From a worm gearbox this part drives a friction wheel, in both directions, with 35 N m and up to 70 N m at starting. Distances count from the outer face of the gearbox's hollow hub, which has a 25 mm bore, 92 long, with an 8 mm keyway: the wheel's hub, bore 22 with a 6 mm keyway, must sit from 51.5 to 97.5 and is clamped by a ring nut with a 22 mm stub trapezoidal thread of lead 4; a bearing ring of bore 20 lies from 173.8 to 199.8, and its place may vary by a millimetre or so. The tyre, 150 mm in diameter, pushes sideways with up to 1,000 N at 81.5; the bearings that carry this are centred at -21.5, in the gearbox, and at 190.8. Needed: 500 a year.

Two shoulders do the locating. One, at zero, is drawn against the gearbox's hub by a screw in the M10 end thread; the shaft stops 1 mm short inside the hub, so the screw's washer pulls on the hub. The other, at 51.5 mm, ends a 30 mm collar, and the ring nut draws the wheel's hub onto it.

The shaft is C45, turned and threaded from bar against the tailstock, with two milled keyways. It is 25 mm in the gearbox, 22 at the wheel and 20 at the tip. The last step comes 2 mm before the bearing ring, so scatter in the frame can't jam it.

Between its bearings the tyre's 1,000 N bends the shaft with about 53 N m. Taking only the 18.5 mm left beside the 3.5 mm keyway as a round bar, that makes 85 MPa. The drive adds a force on the tyre, square to that push: 467 N at 35 N m and 933 N at 70 N m. Running, the bending stress is then 94 MPa; at starting it is 117 MPa, which with 56 MPa of torsion is equivalent to 152 MPa. That is half the yield point of normalised C45, so the shaft stays straight. But it turns under the push, so the bending reverses with every turn, and fatigue sets the limit. The worst place is the thread's relief, 20 mm thick: it bears 68 MPa of bending when running and 84 MPa at starting, and its sharp corners raise that up to 2.5 times, to 170 and 210 MPa. As turned, normalised C45 bears about 230 MPa of reversing bending without end, so it holds. The thread's relief, 6 mm long, lies inside the wheel's hub, so the nut can close fully.

The model, in CadQuery:

```python
"""Drive shaft. z = 0 is the shoulder that the end screw draws onto the gearbox's hub. The ring nut draws the wheel's hub onto the other one."""

import math
import cadquery as cq

SHEET = 4
PLATE = 6  # thick washers
BOX_W = 85
OUTPUT_BORE, OUTPUT_L = 25, 92
MOTOR_D = 139
BASE_Z = MOTOR_D / 2 - BOX_W / 2 - SHEET
WORM_Z = BASE_Z + SHEET + BOX_W / 2
SHELF_Z = WORM_Z + BOX_W / 2
LOW_H = 55
TOP_H = 119
BUSH_L = 12
END_PLAY = 0.5
WASHER_10 = 2
NUT_H = {6: 5.2, 8: 6.8, 10: 8.4}
LOW_EAR_Z = SHELF_Z + LOW_H
PIN_Z = LOW_EAR_Z + BUSH_L + END_PLAY
JACK_Z = PIN_Z + WASHER_10 + NUT_H[10]
TOP_EAR_Z = JACK_Z + NUT_H[10] + PLATE
TOP_Z = TOP_EAR_Z + TOP_H
WHEEL_Z = 197
WEB = 6
HUB_UP = 19
HUB_DOWN = 27
HUB_Z = WHEEL_Z - WEB / 2
RING_TURN = 15
SHAFT_D = 22
SHAFT_TIP_D, SHAFT_COLLAR_D, SHAFT_PLAY = 20, 30, 0.02
SHAFT_Z = WORM_Z + OUTPUT_L / 2  # the shaft's origin: its shoulder on the gearbox's hub
SHAFT_DOWN = OUTPUT_L - 1
SHAFT_COLLAR = HUB_Z - HUB_DOWN - SHAFT_Z  # the shoulder that sets the wheel's place
RING_AT = HUB_Z + HUB_UP - SHAFT_Z
LEAD, THREAD_DEPTH, THREAD_GROOVE, THREAD_ANGLE = 4, 0.9, 1.2, 30  # stub trapezoidal thread, right-handed; the groove's width at its root
THREAD_RELIEF = 6
GEAR_KEY = (8, 7, 63, 4)  # DIN 6885 A: width, height, length, depth in the shaft
HUB_KEY = (6, 6, 32, 3.5)
GEAR_KEY_AT, HUB_KEY_AT = WORM_Z - SHAFT_Z, (SHAFT_COLLAR + RING_AT - THREAD_RELIEF) / 2
END_TAP = (10, 22, 27)  # thread, its depth, depth drilled
INSERT_FROM = 4
INSERT_TO = 30
FLANGE_Z = TOP_Z - SHEET
STEP_ROOM = 2  # between the shaft's step and the bearing ring, for the scatter of the frame; set screws in the ring hold it on the shaft
SHAFT_STEP = FLANGE_Z - INSERT_TO - STEP_ROOM - SHAFT_Z
SHAFT_UP = FLANGE_Z - INSERT_FROM - SHAFT_Z


def across(y):
    """The x-z plane at y; it extrudes toward -y."""
    return cq.Workplane("XZ", origin=(0, y, 0))


def key_outline(key, at, plane):
    return plane.center(0, at).slot2D(key[2], key[0], 90)


def thread_turn(root, crest, width):
    """One turn of the thread's groove, from z = 0 on +x. It is this wide at its root, and runs out past the crest."""
    past = crest + math.copysign(0.3, crest - root)
    flank = abs(past - root) * math.tan(math.radians(THREAD_ANGLE / 2))
    path = cq.Workplane(obj=cq.Wire.makeHelix(LEAD, LEAD, root))
    return (
        cq.Workplane("XZ")
        .moveTo(root, -width / 2)
        .lineTo(past, -width / 2 - flank)
        .lineTo(past, width / 2 + flank)
        .lineTo(root, width / 2)
        .close()
        .sweep(path, isFrenet=True)
    )


THREAD_CREST = (SHAFT_D - SHAFT_PLAY) / 2
THREAD_ROOT = THREAD_CREST - THREAD_DEPTH
THREAD_FROM = RING_AT - LEAD * (1.5 + RING_TURN / 360)  # where the groove crosses +x, so that the nut's ridge lies in it


def shaft_blank():
    """As turned, before thread and keyways."""
    low, collar, tip = (OUTPUT_BORE - SHAFT_PLAY) / 2, SHAFT_COLLAR_D / 2, (SHAFT_TIP_D - SHAFT_PLAY / 2) / 2
    thread, tapped, drilled = END_TAP
    core, relief = thread / 2 - 0.75, RING_AT - THREAD_RELIEF
    return (
        cq.Workplane("XZ")
        .moveTo(0, drilled - SHAFT_DOWN + core * math.tan(math.radians(31)))
        .lineTo(core, drilled - SHAFT_DOWN)
        .lineTo(core, tapped - SHAFT_DOWN)
        .lineTo(thread / 2, tapped - SHAFT_DOWN)
        .lineTo(thread / 2, math.tan(math.radians(60)) - SHAFT_DOWN)
        .lineTo(thread / 2 + 1, -SHAFT_DOWN)
        .lineTo(low - 1, -SHAFT_DOWN)
        .lineTo(low, 1 - SHAFT_DOWN)
        .lineTo(low, -0.5)
        .tangentArcPoint((0.5, 0.5))
        .lineTo(collar, 0)
        .lineTo(collar, SHAFT_COLLAR - 0.5)
        .lineTo(collar - 0.5, SHAFT_COLLAR)
        .lineTo(THREAD_CREST + 1, SHAFT_COLLAR)
        .tangentArcPoint((-1, 1))
        .lineTo(THREAD_CREST, relief)
        .lineTo(tip, relief)
        .lineTo(tip, RING_AT)
        .lineTo(THREAD_CREST, RING_AT)
        .lineTo(THREAD_CREST, SHAFT_STEP - 0.3)
        .lineTo(THREAD_CREST - 0.3, SHAFT_STEP)
        .lineTo(tip, SHAFT_STEP)
        .lineTo(tip, SHAFT_UP - 1)
        .lineTo(tip - 1, SHAFT_UP)
        .lineTo(0, SHAFT_UP)
        .close()
        .revolve(360, (0, 0, 0), (0, 1, 0))
    )


turn = thread_turn(THREAD_ROOT, THREAD_CREST, THREAD_GROOVE)
part = shaft_blank()
for k in range(1, math.ceil((SHAFT_STEP - THREAD_FROM) / LEAD) + 1):
    part = part.cut(turn.translate((0, 0, THREAD_FROM + k * LEAD)))
part = part.cut(key_outline(GEAR_KEY, GEAR_KEY_AT, across(OUTPUT_BORE / 2)).extrude(GEAR_KEY[3]))
part = part.cut(key_outline(HUB_KEY, HUB_KEY_AT, across(SHAFT_D / 2)).extrude(HUB_KEY[3]))

result = part
```
